A cart's front wheel, a 190 mm hub motor, hangs in a steered fork, and this is the fork's side; two are needed a year. Measure from the axle's centre. The axle end is M12 with two flats 10 mm apart, and the leg has to take the motor's torque from them, up to 10 Nm over both legs. The wheel should drop out downward. Above, the leg meets the end face of a solid aluminium crown, 60 mm wide and 12 high, with its middle 117 mm above the axle. A belt guard passes over the fork at 128 mm. When the wheel hits an edge, each leg gets 700 N backward at the axle.

The knock puts 700 N x 117 mm = 82 Nm on the joint with the crown. Two M6 screws alone would hold roughly 27 Nm by friction, so two 6 mm dowels 44 mm apart carry it, with 1.9 kN each. The screws, 20 mm apart between them, only clamp.

The leg is 8 mm 6061 plate, laser cut. It is 40 mm wide, which gives about 36 MPa just below the head, and widens to 60 at the top to hold the dowels. It ends 126 mm above the axle, under the guard.

The axle slot is 10.2 mm wide and open below, so the wheel drops out, while the cart's weight presses the axle into the slot's closed end. The flats bear on its sides and take the torque. Screw holes are drilled to 6.6 mm. The dowel holes are reamed together with the crown, then opened to 6.02 in the leg for a slip fit.

The model, in FreeCAD:

```python
"""Fork leg."""

import math

import FreeCAD as App
import Part
from FreeCAD import Vector

CLEAR = {2: 2.4, 3: 3.4, 4: 4.5, 5: 5.5, 6: 6.6, 8: 9}
LEAD_IN = 0.5
PRESS = 0.02
AXLE_M = 12
DRIVE_D = 190
DRIVE_Z = DRIVE_D / 2
LEG_W = 40
LEG_T = 8
LEG_BELOW = 18
LEG_SLOT = 10.2
LEG_SCREWS = 10
CROWN_W = 60
CROWN_T = 12
CROWN_Z = 206
LEG_HEAD = 17
LEG_DOWELS = 22
STEM_Z = CROWN_Z + CROWN_T
PIN_D = 6
SIDES = (-1, 1)


def outline(corners, thickness):
    """A polygon plate; a third number rounds that corner."""
    points = [Vector(c[0], c[1], 0) for c in corners]
    plate = Part.Face(Part.makePolygon(points + points[:1])).extrude(Vector(0, 0, thickness))
    for x, y, radius in (c for c in corners if len(c) > 2):
        middle = Vector(x, y, thickness / 2)
        plate = plate.makeFillet(radius, [e for e in plate.Edges if (e.CenterOfMass - middle).Length < 1e-4])
    return plate


def mirrored(half):
    """The corners of one half, followed by their twins across the first axis."""
    return [*half, *[(c[0], -c[1], *c[2:]) for c in reversed(half) if c[1]]]


CROWN_MID = CROWN_Z + CROWN_T / 2


def fork_leg_blank():
    """About the axle; the slot takes the flats of an M12 hub axle."""
    top, half = STEM_Z + 3 - DRIVE_Z, LEG_W / 2
    side = [(-LEG_BELOW, half, 6), (top - LEG_HEAD, half, 2), (top - LEG_HEAD, CROWN_W / 2, 2), (top, CROWN_W / 2, 2)]
    blank = outline([(c[1], c[0], *c[2:]) for c in mirrored(side)], LEG_T)

    # The slot's flared mouth runs on past the end of the leg
    flat, lead = LEG_SLOT / 2, 2 * LEAD_IN
    shoulder = math.sqrt((AXLE_M / 2) ** 2 - flat**2)
    left, right = Vector(-flat, shoulder, 0), Vector(flat, shoulder, 0)
    mouth = Part.makePolygon([
        right,
        Vector(flat, -LEG_BELOW + lead, 0),
        Vector(flat + 2 * lead, -LEG_BELOW - lead, 0),
        Vector(-flat - 2 * lead, -LEG_BELOW - lead, 0),
        Vector(-flat, -LEG_BELOW + lead, 0),
        left,
    ])
    seat = Part.Arc(left, Vector(0, AXLE_M / 2, 0), right).toShape()
    dropout = Part.Face(Part.Wire(mouth.Edges + [seat])).extrude(Vector(0, 0, LEG_T))
    return blank.cut(dropout)


LEG_HOLES, DOWEL_HOLES = ([(side * x, CROWN_MID - DRIVE_Z) for side in SIDES] for x in (LEG_SCREWS, LEG_DOWELS))

holes = [Part.makeCylinder(CLEAR[6] / 2, LEG_T + 2, Vector(x, y, -1)) for x, y in LEG_HOLES]
holes += [Part.makeCylinder((PIN_D + PRESS) / 2, LEG_T + 2, Vector(x, y, -1)) for x, y in DOWEL_HOLES]
leg = fork_leg_blank().cut(holes)

result = leg
Part.show(result)
```
